One turn of this piece fires one shot in a toy bead launcher, about three times a second. It turns on a fixed 2 mm pin. Measure from that pin, and leftward from the launcher's middle plane. A 9-tooth pinion (module 0.5, shift +0.35), 11.25 mm away and at 10.6 to 14.3, drives it. Above the pin a piston's rack (module 0.7, four teeth, 4.4 wide on the middle plane, middle line 3.78 up) must be drawn back about 10.8 mm against 4 to 7 N and then let fly. A nozzle plate at 7.25 to 8.95 has its face 3.8 mm ahead of the pin and its foot 4.6 up; it must go back 9.6 mm against up to 2.9 N. The nozzle is to be open before the piston starts, and shut before it flies. The casing's hole is 15.4 across, its outer face at 10.4, and a cover stops at 14.1. 100,000 a year.

The two motions must never get out of step, so I put wheel, cam and sector into one acetal moulding. The timing is then cut into the tool.

The drive wheel has 36 teeth, as the 11.25 mm distance asks, and is 2.5 mm wide, outside the casing. A 4.2 mm boss on its back takes the thrust.

The sector keeps four teeth of a ten-tooth gear. The missing ones let the piston go. A shift of 0.4 nearly clears the undercut that ten teeth would have. The rack's 7 N at 3.5 mm radius is 25 mN·m.

The cam reaches 7.4 mm from the pin. Where it meets the plate's foot, 4.6 mm up, it stands √(7.4² − 4.6²) = 5.8 mm behind the pin, which gives the 9.6 mm of travel. It dwells for 90° and then eases the nozzle forward on a ramp. The first sector tooth follows 100° behind the cam's pin. The cam is cored from the wheel's back, so it doesn't sink.

CAD program (build123d, mm):

```python
"""Sector gear. Wheel, cam and sector are one moulding, so the launcher's timing is in the mould.

The pin's axis is z, from the launcher's middle plane to the right: what lies to the left has a negative z. x runs through the cam's pin and turns with the piece; at rest it points ahead and 15° up."""

import math
from build123d import *

def polar(radius, angle, centre=(0, 0)):
    return centre[0] + radius * math.cos(math.radians(angle)), centre[1] + radius * math.sin(math.radians(angle))


WALL = 1.2
HIDDEN_DRAFT = math.tan(math.radians(0.7))
PLAY = 0.2  # running clearance of moulded fits
PIN_D = 2.0
MODULE = 0.5
PRESSURE_ANGLE = 20
BACKLASH = 0.1
SHIFT = 0.35  # profile shift of the pinions
LAUNCHER_TEETH = (33, 38, 36)
WHEEL_WIDE = 2.5
GEAR_BOSS = 0.4
CASING_HALF = 10.4
RACK_MODULE = 0.7
SECTOR_FULL, SECTOR_SHIFT = 10, 0.4  # the teeth that a full gear would have, and their profile shift
SECTOR_TEETH, SECTOR_HALF, SECTOR_ROOT_D = 4, 2.2, 5.6
SECTOR_WHEEL_Z = -CASING_HALF - 0.6
SECTOR_LAG = 100  # the first tooth follows so many degrees behind the pin: the nozzle is back before the piston starts, and shut before it flies
CAM_RADIUS = 6.2  # the pin that draws the tappet, which is the nozzle plate
CAM_D = 2.4
CAM_HUB = (8.9, -5.6)  # across, end
CAM_DWELL = 90  # so many degrees behind the pin the nozzle stays open
CAM_RAMP = [(6.5, 110), (5.5, 135), (4.9, 160), (4.6, 185), (4.35, 215)]  # radius, degrees behind the pin: it eases the nozzle onto the bead, and the spring shuts the last 3.8
TAPPET_Z = (7.25, 8.95)  # from, to


def inset(outline, by):
    """An outline with its edges moved inward, all alike or each by its own amount."""
    count = len(outline)
    by = by if isinstance(by, (list, tuple)) else [by] * count
    edges = list(zip(outline, [*outline[1:], outline[0]]))
    turn = math.copysign(1, sum(a[0] * b[1] - b[0] * a[1] for a, b in edges))
    lines = []
    for (a, b), step in zip(edges, by):
        nx, ny = turn * (a[1] - b[1]) / math.dist(a, b), turn * (b[0] - a[0]) / math.dist(a, b)
        lines.append((nx, ny, nx * a[0] + ny * a[1] + step))
    return [((c * e - b * f) / (a * e - b * d), (a * f - c * d) / (a * e - b * d))
            for (a, b, c), (d, e, f) in zip([lines[-1], *lines[:-1]], lines)]


def faceted(*rings):
    """A loft with flat facets through rings of corners."""
    faces = [Face(Wire.make_polygon(ring)) for ring in (rings[0], rings[-1])]
    for low, high in zip(rings, rings[1:]):
        faces += [Face(Wire.make_polygon([low[k - 1], low[k], high[k], high[k - 1]])) for k in range(len(low))]
    return Solid(Shell(faces)).fix()


def pad(outline, *levels):
    """An outline extruded along z with bevels: each level is (z, inset)."""
    return faceted(*[[(x, y, z) for x, y in inset(outline, by)] for z, by in levels])


def wall(outline, root, tip):
    """An outline extruded from root to tip, with draft."""
    return pad(outline, (root, 0), (tip, abs(tip - root) * HIDDEN_DRAFT))


def at(solid, spot):
    return solid.moved(Location(spot))


def turned(*profile):
    """A profile of (radius, z) revolved about z."""
    return Solid.revolve(Face(Wire.make_polygon([(r, 0, z) for r, z in profile])), 360, Axis.Z)


def rod(d, z0, z1):
    return turned((0, z0), (d / 2, z0), (d / 2, z1), (0, z1))


def post(d, root, tip):
    """A boss or core pin, d across at its tip, with draft."""
    return turned((0, root), (d / 2 + abs(tip - root) * HIDDEN_DRAFT, root), (d / 2, tip), (0, tip))


def united(solids):
    first, *rest = solids
    return Compound(first.fuse(*rest).solids()) if rest else first


def gear_outline(teeth, shift, module=MODULE):
    """Involute teeth, the first on +x."""
    angle = math.radians(PRESSURE_ANGLE)
    pitch = module * teeth / 2
    base, root, tip = pitch * math.cos(angle), pitch + module * (shift - 1.25), pitch + module * (shift + (0.9 if shift > 0 else 1))
    involute = lambda a: math.tan(a) - a
    half = lambda r: math.degrees((module * (math.pi / 2 + 2 * shift * math.tan(angle)) - BACKLASH / 2) / (2 * pitch) + involute(angle) - involute(math.acos(min(base / r, 1))))
    radii = (root, (root + tip) / 2, tip) if base - root < 0.25 else (base, (base + tip) / 2, tip)
    edges = []
    for k in range(teeth):
        turn = 360 * k / teeth
        for side in (-1, 1):
            edges.append(Edge.make_three_point_arc(*[polar(r, turn + side * half(r)) for r in radii]))
            if radii[0] > root:
                edges.append(Edge.make_line(polar(root, turn + side * half(root)), polar(base, turn + side * half(base))))
        start, end = turn + half(root), turn + 360 / teeth - half(root)
        edges.append(Edge.make_three_point_arc(polar(tip, turn - half(tip)), polar(tip, turn), polar(tip, turn + half(tip))))
        edges.append(Edge.make_three_point_arc(*[polar(root, a) for a in (start, (start + end) / 2, end)]))
    return Face(Wire(edges))


def teeth_from(outline, z0, z1):
    return Solid.extrude(outline.moved(Location((0, 0, z0))), (0, 0, z1 - z0))


def cam_outline():
    """The tappet's cam: its pin lies on +x, and the dwell and the ramp follow clockwise."""
    reach = CAM_RADIUS + CAM_D / 2
    ramp = [polar(radius, -behind) for radius, behind in [(reach, CAM_DWELL), *CAM_RAMP]]
    with BuildSketch(mode=Mode.PRIVATE) as cam:
        with BuildLine():
            ThreePointArc((reach, 0), polar(reach, -CAM_DWELL / 2), ramp[0])
            Spline(*ramp)
            Polyline(ramp[-1], (0, 0), (reach, 0))
        make_face()
        Circle(CAM_HUB[0] / 2)
        with Locations((CAM_RADIUS - 0.02, 0)):
            Circle(CAM_D / 2)
    return cam.face()


def sector_hollow():
    """The cam is cored from the wheel's back."""
    back, floor = SECTOR_WHEEL_Z - WHEEL_WIDE, -TAPPET_Z[0] - WALL
    return united([post(CAM_HUB[0] - 2.4, back, floor), *[at(post(3.2, back, floor), polar(4.4, -behind)) for behind in (36, 58, 80)]]).cut(post(4.2, floor, back))


face, back, pitch, root = SECTOR_WHEEL_Z, SECTOR_WHEEL_Z - WHEEL_WIDE, 360 / SECTOR_FULL, -SECTOR_HALF - PLAY
fan = [(0, 0), *[polar(10, pitch * (k + 0.5) - SECTOR_LAG) for k in range(-SECTOR_TEETH, 1)]]
top = CAM_HUB[0] - 2 * (TAPPET_Z[0] + root) * HIDDEN_DRAFT - 0.01
with BuildPart() as sector:
    with BuildSketch(Plane.XY.offset(root)):
        add(gear_outline(SECTOR_FULL, SECTOR_SHIFT, RACK_MODULE).rotate(Axis.Z, -SECTOR_LAG))
        Polygon(*inset(fan, 0.1), align=None, mode=Mode.INTERSECT)
        Circle(top / 2 - 0.01, mode=Mode.INTERSECT)
    extrude(amount=SECTOR_HALF - root, dir=(0, 0, 1))
    hub = post(top, -TAPPET_Z[0], root)
    add([hub.intersect(wall(fan, -TAPPET_Z[0], root)).solid(), hub.intersect(rod(20, -TAPPET_Z[0], CAM_HUB[1])).solid(), post(SECTOR_ROOT_D - 0.12, CAM_HUB[1], SECTOR_HALF)])
    loft([at(cam_outline().scale(grow, about=(0, 0, 0)), (0, 0, z)) for grow, z in ((1.01, face), (1, -TAPPET_Z[0]))], ruled=True)
    add([rod(4.2, back - GEAR_BOSS, back), teeth_from(gear_outline(LAUNCHER_TEETH[2], -SHIFT), back, face)])
    add([sector_hollow(), rod(PIN_D + 0.1, back - GEAR_BOSS, SECTOR_HALF)], mode=Mode.SUBTRACT)

result = sector.part
```
